A ball-screw axis, 1,000 mm long, needs a lid that keeps falling dust off its rails and screw while the carriage runs underneath.

Heights are from the axis's base face, widths from its middle. The rails' outer edges are at 40.3 mm. The carriage is 55 mm high in the middle and falls to 49 mm at 39 mm out. Its two arms rise past the lid from 42 mm outward and carry a plate across at 66 mm.

Only the end blocks can hold the lid. Their tops will be cut to its underside, and they have M3 threads square to those tops, which open 32.4 mm either side of the middle, 15 mm from one end and 8 mm from the other. Nothing supports it between them. It bears only its own weight, in a dry room. Yearly number: 400.

The lid must span 977 mm between its screws without touching a carriage 3 mm below it, so its shape is chosen for stiffness. I extrude it in 6063-T6, 2 mm thick, and saw it to 999 mm, which leaves 0.5 mm at each end.

A flat strip 81 mm wide would sag about 13 mm under its own weight and rub. With both edges sloping down 6 mm, the section is some ten times stiffer. Simply supported, it sags about 1.2 mm.

The middle is flat for 48 mm with its top at 60 mm, 6 mm under the crossing plate. The edges end at 40.5 mm: just outside the rails, and 1.5 mm from the carriage's arms.

The four 3.4 mm holes lie in the slopes and are drilled square to them, so the screw heads seat flat. They start 33 mm from the middle on top and come out at 32.4 mm, over the threads. There are no threads or fits, so the lid is anodised without masking.

The part in CadQuery (millimetres):

```python
"""X cover."""

import math
import cadquery as cq

length = 1000
cover_top, cover_flat, cover_edge, cover_drop = 60, 24, 40.5, 6
cover_y, cover_x = 33, (15, 8)
COVER_THICK = 2
COVER_GAP = 0.5
clear = 3.4
SIDES = (-1, 1)


def cover_height(y):
    return cover_top - max(y - cover_flat, 0) * cover_drop / (cover_edge - cover_flat)


edge = cover_height(cover_edge)
half = [
    (cover_flat, cover_top - COVER_THICK),
    (cover_edge, edge - COVER_THICK),
    (cover_edge, edge),
    (cover_flat, cover_top),
]
outline = half + [(-u, v) for u, v in reversed(half)]

plate = (
    cq.Workplane("YZ")
    .workplane(offset=COVER_GAP)
    .polyline(outline)
    .close()
    .extrude(length - 2 * COVER_GAP)
    .edges("|X and (<Y or >Y)")
    .fillet(0.5)
    .edges("|X and >Z")
    .fillet(3)
)

# Square to the cover, left and right: through it
slope = math.atan2(cover_drop, cover_edge - cover_flat)
near, far = cover_x
for side in SIDES:
    surface = cq.Plane(
        origin=(0, side * cover_y, cover_height(cover_y)),
        xDir=(1, 0, 0),
        normal=(0, side * math.sin(slope), math.cos(slope)),
    )
    screws = (
        cq.Workplane(surface)
        .pushPoints([(near, 0), (length - far, 0)])
        .circle(clear / 2)
        .extrude(2 * COVER_THICK, both=True)
    )
    plate = plate.cut(screws)

result = plate
```
